Encloses the belts and motors on a robot's outer arm. Datum: elbow axis at table level, x toward the tool shaft.

- Arm rim: R54 round both axes, 200 mm apart, top z 293. M3 threads at (93, ±50.5), (235.7, ±35.7) and (−41.3, ±29), the last pair under a 1.5 mm bracket foot.
- At x 200 a shaft with a Ø38 collar rises through the roof. A belt of radius 24 turns there up to z 415.
- Lift motor's shaft at x 116.5 ends at z 423.
- A steel bracket rises behind the elbow axis to a user panel, top z 447.5, x −32 to 71, which must stay accessible. Its rear face leans 1° forward from x −35 at z 297. It has M3 nuts: six in its rear at z 325, 375 and 425, with y ±29, ±29.5 and ±30 in that order, and four in the panel at x −24 and 60, y ±30.
- The cover goes on last, from above, past a Ø45 conduit nut.
- Indoors, no wash-down; light; good looks matter. 800 a year.

The shape is large, curved and unloaded, and customers see it: ABS, injection moulded with a 2.5 mm wall. The mould parts at the skirt's edge, and the walls lean about 1° to release.

The skirt ends at z 286, so it overlaps the rim by 7 mm with about 0.9 mm of play. The roof is flat at z 464 out to x 73, then falls in an arc of R200. A turret rises from it round the shaft; its Ø42 mouth leaves the collar 2 mm all round.

A channel down the back and a pocket in the roof bring the wall onto the bracket, where screws clamp it. The panel shows through an opening there, whose rear part stands almost along the pull, so a slide forms that part and the six screw holes beside it. The opening continues as a 50 mm slot through the skirt, with a lead-in, and passes the conduit nut on the way down. The four rim screws ahead of the elbow axis sit in side recesses on 4 mm floors; the rear two sit in the channel, on a 2.5 mm lip over the bracket's foot.

The part in FreeCAD (millimetres):

```python
"""Cover."""

import math

import FreeCAD as App
import Part
from FreeCAD import Vector

OUTER_L = 200
LOOSE = {3: 3.8, 4: 5}  # screw holes that are laser-cut or moulded
TRAY_TOP_Z = 293
SHELF_Z = 374
SKIRT_Z, LEDGE_Z, COVER_TOP_Z, COVER_R, NARROW_R, STEP_X = 286, 311, 464, 57.5, 45.6, 35.5
ROOF_X, ROOF_R, COVER_EDGE, COVER_DRAFT = 73, 200, 2, 1
TURRET_R, TURRET_STEP_R, TURRET_STEP_Z, TURRET_DRAFT, TURRET_BLEND = 23.5, 26.8, 447, 3.5, 7
RECESS_Z, RECESS_R, RIM_SCREW_R, SIDE_SCREW_X = 297, 4, 50.5, 93
CHANNEL_X, CHANNEL_HALF, OPENING_HALF, OPENING_LEAD_IN, BACK_LEAN, SIDE_DRAFT = -37.5, 33.5, 25, 4, 1, 0.6
POCKET_Z, POCKET_END, OPENING_END, FLANGE_Y, LIP_Y = 450, 72, 67.5, 30, 29
BACK_SCREW_Z, TOP_SCREW_X = (325, 375, 425), (-24, 60)
COVER_WALL, WEDGE_FOOT, WEDGE_END = 2.5, 1.5, 2.2
SHUT_OFF = 5  # the lean of the faces on which the parts of its mould meet
COVER_FILLET, WEDGE_FILLET = COVER_WALL / 2, 1  # in the corners between its walls, and in the narrow rooms beside the channel
SHEET_R = 1.5
DECK_Z = POCKET_Z - COVER_WALL


def tan(angle):
    return math.tan(math.radians(angle))


def polar(r, angle, centre=(0, 0)):
    return centre[0] + r * math.cos(math.radians(angle)), centre[1] + r * math.sin(math.radians(angle))


def both_sides(xs, y):
    return [(x, side * y) for x in xs for side in (-1, 1)]


def back_x(z):
    """The outer face of the cover's rear flanges, which lean forward."""
    return CHANNEL_X + (z - RECESS_Z) * tan(BACK_LEAN)


def opening_half(z):
    """Half the width of the opening between those flanges."""
    return OPENING_HALF + (z - RECESS_Z) * tan(SIDE_DRAFT)


QUILL_AT = (OUTER_L, 0)
RIM_SCREWS = both_sides([SIDE_SCREW_X], RIM_SCREW_R) + [polar(RIM_SCREW_R, a, QUILL_AT) for a in (-45, 45)]
LIP_SCREWS = both_sides([-math.sqrt(RIM_SCREW_R**2 - LIP_Y**2)], LIP_Y)
BACK_HOLES = [  # they follow the lean of the channel's sides, so that each washer lies clear of the corner's fillet
    Vector(back_x(z), side * (FLANGE_Y - (BACK_SCREW_Z[-1] - z) * tan(SIDE_DRAFT)), z) for z, side in both_sides(BACK_SCREW_Z, 1)
]


def prism_y(outline, half):
    """A prism across the cover, from (x, z) points."""
    points = [Vector(x, -half, z) for x, z in outline]
    return Part.Face(Part.makePolygon(points + points[:1])).extrude(Vector(0, 2 * half, 0))


def prism_x(side, start, length):
    """A symmetric prism along the cover, from the (y, z) points of one side."""
    points = [Vector(start, y, z) for y, z in side] + [Vector(start, -y, z) for y, z in side[::-1]]
    return Part.Face(Part.makePolygon(points + points[:1])).extrude(Vector(length, 0, 0))


def middle(edge):
    return edge.valueAt((edge.FirstParameter + edge.LastParameter) / 2)


def normal(face, point):
    return face.normalAt(*face.Surface.parameter(point))


def creases(part, hollow):
    """The sharp inside corners of a solid, or else its sharp outside edges."""
    found = []
    for edge in part.Edges:
        if edge.Degenerated:
            continue
        faces = part.ancestorsOfType(edge, Part.Face)
        if len(faces) != 2:
            continue
        point = middle(edge)
        a, b = [normal(face, point) for face in faces]
        if math.degrees(a.getAngle(b)) > 20 and part.isInside(point + (a - b) * 0.1, 1e-6, False) == hollow:
            found.append(edge)
    return found


def stadium(r, z, start=0, end=OUTER_L):
    a, b = Vector(start, -r, z), Vector(end, -r, z)
    c, d = Vector(end, r, z), Vector(start, r, z)
    return Part.Wire([
        Part.LineSegment(a, b).toShape(),
        Part.Arc(b, Vector(end + r, 0, z), c).toShape(),
        Part.LineSegment(c, d).toShape(),
        Part.Arc(d, Vector(start - r, 0, z), a).toShape(),
    ])


def drafted_stadium(r, z, height, taper, start=0, end=OUTER_L):
    top = stadium(r - height * tan(taper), z + height, start, end)
    return Part.makeLoft([stadium(r, z, start, end), top], True, True)


def channel(back, floor, end, bottom, half):
    """What is taken from the cover's rear and top: the channel down its back and the pocket for the user panel."""
    far, top = -2 * COVER_R, COVER_TOP_Z + 5
    cut = prism_y([
        (far, bottom), (back_x(bottom) + back, bottom), (back_x(floor) + back, floor), (end, floor),
        (end + (top - floor) * tan(3), top), (far, top)
    ], COVER_R)
    widths = [(half + (z - RECESS_Z) * tan(SIDE_DRAFT), z) for z in (SKIRT_Z - 10, top + 5)]
    return cut.common(prism_x(widths, -OUTER_L, 2 * OUTER_L))


def cover_corners(part, wall, low, high=COVER_TOP_Z - 1):
    """What will be the cover's inside corners between two heights: hollow edges of its skin, or outside edges of its room."""
    return [edge for edge in creases(part, hollow=not wall) if low < middle(edge).z < high]


def cover_body(wall):
    """The cover's skin as one solid, or with a wall the room inside it."""
    height, bevel = COVER_TOP_Z + 10 - SKIRT_Z, wall * math.sqrt(2)
    foot, step, neck = LEDGE_Z + 30, TURRET_STEP_Z - wall, TURRET_R - wall

    waist = drafted_stadium(NARROW_R - wall, SKIRT_Z, height, COVER_DRAFT)
    waist = waist.fuse(drafted_stadium(COVER_R + LEDGE_Z - SKIRT_Z - bevel, SKIRT_Z, 2 * (LEDGE_Z - SKIRT_Z), 45)).removeSplitter()
    half = [(-2 * COVER_R, COVER_R + 10), (STEP_X - bevel - 10, COVER_R + 10), (STEP_X - bevel + COVER_R / 2, COVER_R / 2)]
    points = [Vector(x, -y, SKIRT_Z) for x, y in half] + [Vector(x, y, SKIRT_Z) for x, y in half[::-1]]
    lean = Vector(-height * tan(COVER_DRAFT) * math.sqrt(2), 0, height)  # gives the slanting steps their draft
    waist = waist.fuse(Part.Face(Part.makePolygon(points + points[:1])).extrude(lean)).removeSplitter()

    turret = Part.makeCone(
        TURRET_STEP_R - wall + (step - foot) * tan(TURRET_DRAFT), TURRET_STEP_R - wall, step - foot, Vector(*QUILL_AT, foot)
    )
    turret = turret.fuse(Part.makeCone(neck + (COVER_TOP_Z - step) * tan(1), neck, COVER_TOP_Z - step, Vector(*QUILL_AT, step)))
    turret = turret.makeFillet(COVER_FILLET, cover_corners(turret, wall, foot + 1))

    y, r, low, top = -2 * COVER_R, ROOF_R - wall, COVER_TOP_Z - ROOF_R, COVER_TOP_Z - wall
    a, b = Vector(ROOF_X - ROOF_R, y, low), Vector(ROOF_X - ROOF_R, y, top)
    c, d = Vector(ROOF_X, y, top), Vector(ROOF_X + r, y, low)
    mid_x, mid_z = polar(r, 45, (ROOF_X, low))
    profile = Part.Wire([
        Part.LineSegment(a, b).toShape(),
        Part.LineSegment(b, c).toShape(),
        Part.Arc(c, Vector(mid_x, y, mid_z), d).toShape(),
        Part.LineSegment(d, a).toShape(),
    ])
    body = drafted_stadium(COVER_R - wall, SKIRT_Z, height, COVER_DRAFT).common(waist)
    body = body.common(Part.Face(profile).extrude(Vector(0, 4 * COVER_R, 0)))
    roof = [f for f in body.Faces if f.CenterOfMass.z > SHELF_Z and normal(f, f.CenterOfMass).z > 0.3]
    edges = [e for f in roof for e in f.Edges if abs(middle(e).x - ROOF_X) > 0.01]
    body = body.makeFillet(COVER_FILLET if wall else COVER_EDGE, edges)
    body = body.makeFillet(COVER_FILLET, cover_corners(body, wall, RECESS_Z))

    body = body.fuse(turret)
    seam = [
        e for e in creases(body, hollow=True)
        if e.BoundBox.ZLength > 1 and math.hypot(middle(e).x - QUILL_AT[0], middle(e).y - QUILL_AT[1]) < NARROW_R - 10
    ]
    body = body.makeFillet(TURRET_BLEND + wall, seam)

    floor = TRAY_TOP_Z if wall else RECESS_Z
    recesses = []  # screw recesses, open to the side
    for x, y in RIM_SCREWS:
        recess = drafted_stadium(RECESS_R + wall * 0.8, floor, LEDGE_Z + 14 - floor, -1, 0, RECESS_R * 4)
        angle = math.degrees(math.atan2(y, max(x - OUTER_L, 0)))
        recess.Placement = App.Placement(Vector(x, y, 0), App.Rotation(Vector(0, 0, 1), angle))
        recesses.append(recess)
    body = body.cut(recesses)
    if wall:
        body = body.makeFillet(COVER_FILLET, cover_corners(body, wall, TRAY_TOP_Z + 1, foot))
        # blunts the wedges beside the channel
        ends = [(back_x(RECESS_Z) - WEDGE_FOOT, RECESS_Z - wall), (back_x(COVER_TOP_Z) + WEDGE_END, COVER_TOP_Z)]
        body = body.cut(prism_y(ends + [(-COVER_R, z) for _, z in ends[::-1]], COVER_R))
    body = body.cut(channel(wall, POCKET_Z - wall, POCKET_END + wall, RECESS_Z - wall, CHANNEL_HALF + wall)).removeSplitter()
    # The floors at RECESS_Z stay flat to their walls under the screws' washers, and the flanges keep a square corner over the harness bracket's bend.
    edges = [e for e in cover_corners(body, wall, RECESS_Z + 1) if abs(middle(e).z - DECK_Z) > 0.1]
    return body.makeFillet(WEDGE_FILLET if wall else COVER_FILLET, edges)


def cover_skin():
    """The outside with the opening for the harness bracket and the upright screw holes."""
    skin = cover_body(0)
    skin = skin.cut(channel(2 * COVER_WALL, POCKET_Z - 2 * COVER_WALL, OPENING_END, SKIRT_Z - 1, OPENING_HALF))
    depth = RECESS_Z - TRAY_TOP_Z + 1
    places = [Vector(x, y, RECESS_Z - depth) for x, y in RIM_SCREWS + LIP_SCREWS]
    places += [Vector(x, y, POCKET_Z - depth) for x, y in TOP_SCREWS]
    return skin.cut([Part.makeCylinder(LOOSE[3] / 2, depth, place) for place in places])


def cover_room():
    room = cover_body(COVER_WALL)
    # clears the harness bracket's lower bend
    x, z, reach = back_x(RECESS_Z) + COVER_WALL, RECESS_Z - COVER_WALL, SHEET_R * math.sqrt(2)
    bend = prism_y([(x - reach, z), (x, z - reach), (x + reach, z), (x, z + reach)], CHANNEL_HALF + 2 * COVER_WALL)
    room = room.fuse(bend).removeSplitter()
    # leads the skirt's slot over the conduit's elbow
    lip = RECESS_Z - COVER_WALL
    throat = opening_half(lip) + (lip - SKIRT_Z - OPENING_LEAD_IN) * tan(SHUT_OFF)
    side = [(throat + OPENING_LEAD_IN, SKIRT_Z), (throat, SKIRT_Z + OPENING_LEAD_IN), (opening_half(lip), lip)]
    return room.fuse(prism_x(side, back_x(SKIRT_Z), -COVER_R / 2)).removeSplitter()


TOP_SCREWS = both_sides(TOP_SCREW_X, FLANGE_Y)

cover = cover_skin().cut(cover_room())
axis = Vector(-math.cos(math.radians(BACK_LEAN)), 0, math.sin(math.radians(BACK_LEAN)))
cover = cover.cut([
    Part.makeCylinder(LOOSE[3] / 2, 3 * COVER_WALL, place - axis * (1.5 * COVER_WALL), axis) for place in BACK_HOLES
])

result = cover.removeSplitter()
Part.show(result)
```
